- Skeleton of a prosthetic hand. Datum: x to the thumb, y to the back from the palm's mid-plane, z from the wrist deck.
- Deck: M3 screws from below at x ±18.5, y 0 and 8.5; 2 mm dowel at x 12.5, y 0.
- Motor: 22 mm, at x −3, y 6, up to z 85.4; base flats 23.5 apart.
- Two cord carriages, 16 wide and 17 long, slide 18 mm, up to z 84 at x 18.3 and z 69.5 at x −24.3, on 3 × 40 mm rods.
- Four finger feet, 4 thick, 11 wide, soles 3 below their 3 mm pins, swing 6.5°. Pins (x, z): 28.4, 95.7; 7, 95.7; −14.5, 94; −34.6, 81.3; turned −17, −11, −5, 4° about z. Two rubber buffers, 3 × 3.5 mm, stand under each foot.
- Cord sheaves: 3 mm pins at −17.3, 24.5; 11.5, 36; −17, 9.8 (turned 19°).
- Thumb bracket: M2.5 screws at x 16.6 and 29, z 24.
- Shells: M2 screws (x, z) at 17.7, 93.7; −36.3, 68.5; −29.5, 27.3.
- Control board, on the back: M2 screws at 28.7, 62; 12.3, 41.5; 28.7, 32. Cable tie at 12.5, 8.
- Cord guards: 2 mm pins at −19.5, 18.4; 16.8, 32.3.
- Loads: 13 N m at the deck; 100 N on a fingertip.
- 100 a year.

Finger pins, sheaves and carriages share the same cords, so I keep them in one piece, where their places cannot shift. It is milled from 7075 and anodised, mostly as a 9 mm plate.

The motor stands in a bay 23.6 mm wide, which also fits the flats of its base. Each carriage gets a through bay of 16.6 × 35 mm, its length plus its travel. Only 1.2 mm of metal is left between these bays and the motor's.

The legs end in heels that reach back to the second row of screws. If the hand tips about the heel's rear edge, 12 mm behind the first row, 13 N m puts at most 13,000 / (2 × 12) = 540 N on each front M3.

Each finger has a fork with a 1.95 mm front ear and a 3.75 mm back ear, which has a pad under it. The seat lies 3.6 mm below the pin, where the foot's corner lands at 6.5°.

The model, in build123d:

```python
"""Palm frame. Here the wrist deck lies at z = 48, so every z is 48 more than in the brief."""

import math
from collections import namedtuple
from build123d import *

Bore = namedtuple("Bore", "at along d depth kind blind", defaults=("drill", False))
X, Y, Z = Vector(1, 0, 0), Vector(0, 1, 0), Vector(0, 0, 1)
UP = (Align.CENTER, Align.CENTER, Align.MIN)
PITCH = {2: 0.4, 2.5: 0.45, 3: 0.5, 4: 0.7}
CLEARANCE = {2: 2.2, 2.5: 2.7, 3: 3.2}
SINK, TAP_RUN_OUT = 2.24, 2  # ISO 10642 head in screw diameters; pitches drilled past a blind thread
LEAD_IN = 0.3
CORNER = 1.25


def polar(radius, degrees, about=(0, 0)):
    return about[0] + radius * math.cos(math.radians(degrees)), about[1] + radius * math.sin(math.radians(degrees))


def turned(point, degrees, about=(0, 0)):
    return polar(math.hypot(*point), math.degrees(math.atan2(point[1], point[0])) + degrees, about)


DECK_Z = (45, 48)
LEG_SCREW_X, LEG_SCREW_Y, LEG_DOWEL_X, LEG_HEEL = 18.5, (0, 8.5), 12.5, (7, 5)  # with both rows pulling, 500 N on a front screw at 13 N m, and 770 N at 20 N m
DRIVE = (-3, 6)
DRUM_Z = (49.8, 56.8)
DRUM_R = 5.5
CORD_HEADING, FIRST_IDLER_REACH = 19, 16.7
FRAME_HALF, MOTOR_BAY, MOTOR_BAY_TOP = 4.5, 11.8, 134
SHEAVE_R = 4.5
SHEAVE_D = 10.2
SHEAVE_WIDTH = 3
SHEAVE_PLAY = 0.1
SWIVEL_BUSH = (6, 8, 10)
SHEAVE_SHANK = (3, 5)
CORD_Y = -FRAME_HALF - SHEAVE_PLAY - SHEAVE_WIDTH / 2
IDLERS = [(-17.3, 72.5), (11.5, 84)]
GUARD_GAP = 0.4
GUARD_ANGLES = (250, 325)
BAYS, BAY_HALF, BAY_LENGTH = [(18.3, 132), (-24.3, 117.5)], 8.3, 35  # x and top: index with middle finger, ring with little finger
ROD, ROD_X, ROD_Y, ROD_SEAT = (3, 40), 4.9, 1, 3.6
KEEPER, KEEPER_Y = (14, 4.6, 1.21), ROD_Y - ROD[0] / 2
FRAME_LEFT = [(-22, 59), (-28.5, 70), (-32.3, 75), (-34.2, 82), (-34.2, 108), (-39, 115), (-40.8, 123)]
FRAME_RIGHT = [(22, 59), (31.2, 68), (31.2, 127), (35.5, 134)]
FIN_FOOT, FIN_TIP = (-1, -4.3), [(-5, 147.8), (-5.7, 147.6)]  # between middle and ring finger
SHELL_SCREWS = [(17.7, 141.7), (-36.3, 116.5), (-29.5, 75.3)]
BOARD_SCREWS = [(28.7, 110), (12.3, 89.5), (28.7, 80)]
TIE_HOLE = (12.5, 56)
Build = namedtuple("Build", "root neck distal seam anchor stub pins")
LARGE = Build((8.8, -8.6, 8.4, 3), (7.7, -7.8, 7.4, 3),
              [(-7, 8, -7.8, 7.4, 3), (8, 7.7, -7.7, 7.2, 3), (24, 7.1, -6.6, 6.5, 2.7), (32, 6.9, -6.3, 5.7, 2.5), (37, 6, -5.6, 4.2, 2.3), (40.4, 3.8, -4, 2, 2), (41.8, 0.8, -1.8, -0.5, 2)],
              24, 17.5, (4.6, 4.1, -0.5), (16, 14))
SMALL = Build((7.3, -8, 7.9, 3.4), (6.4, -7.2, 6.8, 3.4),
              [(-7, 6.6, -7.4, 6.9, 3.4), (8, 6.3, -7.4, 6.6, 3.4), (20, 5.7, -6.2, 6, 2.8), (27, 5.5, -5.5, 5.7, 2.5), (31.5, 4.9, -4.6, 5, 2.3), (34.5, 3, -2.9, 2.9, 2), (35.6, 0.7, -0.7, 0.6, 2)],
              20, 15.5, (3.8, 3.5, 0), (14, 12))
Finger = namedtuple("Finger", "name x z fan lean length bends build")
FINGERS = [Finger("index", 28.4, 143.7, 17, 5, 29, (21, 27), LARGE), Finger("middle", 7, 143.7, 11, 4.6, 32, (15, 15), LARGE),
           Finger("ring", -14.5, 142, 5, 2.1, 29, (15, 15), LARGE), Finger("little", -34.6, 129.3, -4, -1.8, 25, (15, 15), SMALL)]
SPREAD = 6.5
JOINT_PIN = 3
CORD_PIN = 2
FOOT_T = 4
FOOT_HALF = 5.5
FOOT_DROP = 3
EAR_WIDTH, EAR_TOP, EAR_Y, EAR_PAD = 9, 3, (-4, 5.8), (11.4, 6.5, 4)  # 100 N on one fingertip gives 430 MPa in the back ear
SPREAD_FLAT = 1.9
SEAT_DROP = -turned((-FOOT_HALF, -FOOT_DROP), SPREAD)[1]
BUFFER, BUFFER_X, BUFFER_POCKET, BUFFER_SQUEEZE = (3, 3.5), 2.5, 3.4, 0.35
SWIVEL_AT = (BAYS[0][0] + SHEAVE_R, CORD_Y)  # the thumb's cord runs down this axis
BRACKET_Z = (67, 77)
BRACKET_HALF = 8.3
BRACKET_R = 5.5
BRACKET_SCREW_X = 6.2
SWIVEL_Z = (79.4, 86.2)
SWIVEL_HEAD = (9, 1)
SWIVEL_SPRING_SEAT = 72.6


def outline(points, plane=Plane.XY, radius=0):
    with BuildSketch(plane) as sketch:
        with BuildLine():
            Polyline(*points, close=True)
        make_face()
        if radius:
            fillet(sketch.vertices(), radius)
    return sketch.sketch


def span(u, v):
    return [(u[0], v[0]), (u[1], v[0]), (u[1], v[1]), (u[0], v[1])]


def both(half, about=0):
    return about - half, about + half


def prism(points, axis, ends, mode=Mode.ADD, radius=0):
    """Extrudes an outline between two places on an axis: points are (y, z) along X, (x, z) along Y, (x, y) along Z."""
    plane = Plane.YZ.offset(ends[0]) if axis == X else Plane.XZ.offset(-ends[0]) if axis == Y else Plane.XY.offset(ends[0])
    return extrude(outline(points, plane, radius), ends[1] - ends[0], dir=axis, mode=mode)


def post(at, along, d, length, mode=Mode.ADD):
    with Locations(Plane(at, z_dir=along)):
        Cylinder(d / 2, length, align=UP, mode=mode)


def bore(holes):
    for at, along, d, depth, kind, blind in holes:
        post(at, along, CLEARANCE[d] if kind == "sink" else d, depth, Mode.SUBTRACT)
        if kind == "tap" and blind:
            post(at, along, d - PITCH[d], depth + TAP_RUN_OUT * PITCH[d], Mode.SUBTRACT)
        if kind in ("sink", "ream", "seat", "pin"):
            flare = (SINK - 1) * d / 2 if kind == "sink" else LEAD_IN
            with Locations(Plane(at, z_dir=along)):
                Cone(d / 2 + flare, d / 2 - 0.1, flare + 0.1, align=UP, mode=Mode.SUBTRACT)


SWIVEL_PUSH = SWIVEL_Z[0] - BRACKET_Z[1]
BARREL_FOOT = SWIVEL_SPRING_SEAT - SWIVEL_BUSH[2]
TO_BACK = Rot(X=-90)
TO_PALM = Rot(X=90)
SEATS = [Pos(finger.x, 0, finger.z) * Rot(Z=-finger.fan) for finger in FINGERS]
BUFFERS = [seat * Pos(x, 0, round(x * math.tan(math.radians(finger.lean)), 1) - FOOT_DROP - BUFFER[1] + BUFFER_SQUEEZE)
           for seat, finger in zip(SEATS, FINGERS) for x in both(BUFFER_X)]
STACK = Pos(*DRIVE)
CORD_START = STACK * Rot(Z=CORD_HEADING) * Pos(0, -DRUM_R, sum(DRUM_Z) / 2)
FIRST_IDLER = CORD_START * Pos(-FIRST_IDLER_REACH, 0, SHEAVE_R)
GUARDS = [polar((SHEAVE_D + CORD_PIN) / 2 + GUARD_GAP, angle, idler) for angle, idler in zip(GUARD_ANGLES, IDLERS)]
KEEPERS = [(x, z) for x, top in BAYS for z in both((BAY_LENGTH + KEEPER[1]) / 2 + 0.1, top - BAY_LENGTH / 2)]
LEG_SCREWS = [(x, y) for x in both(LEG_SCREW_X) for y in LEG_SCREW_Y]


def leg_heels(width, ends):
    """Each leg's foot, drawn out backward to its second screw."""
    with BuildSketch(Plane.XY.offset(ends[0])) as heels:
        with Locations(*[(x, sum(LEG_SCREW_Y) / 2) for x in both(LEG_SCREW_X)]):
            SlotCenterToCenter(LEG_SCREW_Y[1] - LEG_SCREW_Y[0], width, rotation=90)
    extrude(heels.sketch, ends[1] - ends[0])


IDLER_SEAT = Plane(FIRST_IDLER * Pos(0, SHEAVE_WIDTH / 2 + SHEAVE_PLAY) * TO_BACK)
FRAME_HOLES = [*(Bore((x, -FRAME_HALF, z), Y, SHEAVE_SHANK[0], 2 * FRAME_HALF, "ream") for x, z in IDLERS),
               *(Bore((x, FRAME_HALF, z), -Y, CORD_PIN, 2 * FRAME_HALF, "pin") for x, z in GUARDS),
               *(Bore((x, KEEPER_Y, z), Y, 2, FRAME_HALF - KEEPER_Y, "tap") for x, z in KEEPERS),
               *(Bore((x, -FRAME_HALF, z), Y, CLEARANCE[2], 2 * FRAME_HALF) for x, z in SHELL_SCREWS),
               *(Bore((x, KEEPER_Y, sum(BRACKET_Z) / 2), Y, CLEARANCE[2.5], FRAME_HALF - KEEPER_Y) for x in both(BRACKET_SCREW_X, SWIVEL_AT[0])),
               Bore((TIE_HOLE[0], -FRAME_HALF, TIE_HOLE[1]), Y, CLEARANCE[2.5], 2 * FRAME_HALF),
               *(Bore((x, FRAME_HALF, z), -Y, 2, 2 * FRAME_HALF, "tap") for x, z in BOARD_SCREWS),
               *(Bore((x, y, DECK_Z[1]), Z, 3, LEG_HEEL[1] if y else 5.8, "tap", not y) for x, y in LEG_SCREWS),
               Bore((LEG_DOWEL_X, 0, DECK_Z[1]), Z, 2.05, 4, "drill", True),
               *(Bore((p.X, p.Y, top), -Z, BUFFER_POCKET, top - p.Z, "flat", True) for k, place in enumerate(BUFFERS) for p, top in [(place.position, FINGERS[k // 2].z - SEAT_DROP)])]
FRAME_SLANT_HOLES = [Bore(IDLER_SEAT.origin, IDLER_SEAT.z_dir, SHEAVE_SHANK[0], 2 * FRAME_HALF, "ream"),
                     *(Bore(p.origin, p.z_dir, JOINT_PIN, EAR_Y[1] - EAR_Y[0], "ream") for seat in SEATS for p in [Plane(seat * Pos(0, EAR_Y[1]) * TO_PALM)])]

index, middle, ring, little = [finger.z - SEAT_DROP for finger in FINGERS]
lug_x, lug_z = SHELL_SCREWS[0]
top = [(FRAME_RIGHT[-1][0], index), (lug_x + 2.5, index), (lug_x + 2.5, lug_z + 2.3), (lug_x - 2.5, lug_z + 2.3), (lug_x - 2.5, middle), (FIN_FOOT[0], middle),
       *FIN_TIP, (FIN_FOOT[1], ring), (FINGERS[2].x - 7, ring), (FINGERS[3].x + 10, little), (FRAME_LEFT[-1][0], little)]
front, through = (-FRAME_HALF, KEEPER_Y), both(FRAME_HALF)
with BuildPart() as frame:
    with Locations(*[seat * Pos(0, 0, -SEAT_DROP) for seat in SEATS]):  # a fork for each finger
        with Locations((0, sum(EAR_Y) / 2)):
            Box(EAR_WIDTH, EAR_Y[1] - EAR_Y[0], SEAT_DROP + EAR_TOP, align=UP)
        with Locations((0, EAR_Y[0])):  # a step under the flat on the finger pin's head keeps the cord's eye in it upright
            Box(EAR_WIDTH, FOOT_T, SEAT_DROP - SPREAD_FLAT - 0.05, align=UP)
        Box(EAR_WIDTH, FOOT_T + 0.1, SEAT_DROP + EAR_TOP, align=UP, mode=Mode.SUBTRACT)
    prism(span(both(60), (0, 160)), Y, (-FRAME_HALF, EAR_PAD[1]), Mode.INTERSECT)
    for finger in FINGERS:  # a pad under each back ear
        seat = finger.z - SEAT_DROP
        prism(span(both(EAR_PAD[0] / 2, finger.x + turned((0, FOOT_T), -finger.fan)[0]), (seat - EAR_PAD[2], seat)), Y, (FRAME_HALF, EAR_PAD[1]))
    prism([(FRAME_LEFT[0][0], DECK_Z[1]), (FRAME_RIGHT[0][0], DECK_Z[1]), *FRAME_RIGHT, *top, *FRAME_LEFT[::-1]], Y, through)
    leg_heels(LEG_HEEL[0], (DECK_Z[1], DECK_Z[1] + LEG_HEEL[1]))
    prism(span(both(MOTOR_BAY, DRIVE[0]), (0, MOTOR_BAY_TOP)), Y, through, Mode.SUBTRACT, CORNER)
    for x, high in BAYS:
        centre = high - BAY_LENGTH / 2
        prism(span(both(BAY_HALF, x), both(BAY_LENGTH / 2, centre)), Y, through, Mode.SUBTRACT, CORNER)
        prism(span(both(KEEPER[0] / 2 + 0.2, x), both(BAY_LENGTH / 2 + KEEPER[1] + 0.3, centre)), Y, front, Mode.SUBTRACT, CORNER)
        for rod in both(ROD_X, x):
            prism(span(both(ROD[0] / 2, rod), both(BAY_LENGTH / 2 + ROD_SEAT, centre)), Y, (KEEPER_Y, KEEPER_Y + ROD[0]), Mode.SUBTRACT, CORNER)
    prism(span((SWIVEL_AT[0] - BRACKET_HALF - 0.1, 50), (BRACKET_Z[0] - 1.5, BAYS[0][1] - BAY_LENGTH + 3)), Y, front, Mode.SUBTRACT, CORNER)  # seat of the thumb
    prism(span((SWIVEL_AT[0] - BRACKET_R - 0.1, 50), (BARREL_FOOT - SWIVEL_HEAD[1] - SWIVEL_PUSH - 0.5, BRACKET_Z[1])), Y, front, Mode.SUBTRACT, CORNER)
    with Locations(FIRST_IDLER * Pos(0, SHEAVE_WIDTH / 2 + SHEAVE_PLAY, SHEAVE_D / 2 + 1)):
        Box(14, 8, 20, align=(Align.CENTER, Align.MAX, Align.MAX), mode=Mode.SUBTRACT)
    bore(FRAME_HOLES + FRAME_SLANT_HOLES)

result = frame.part
```
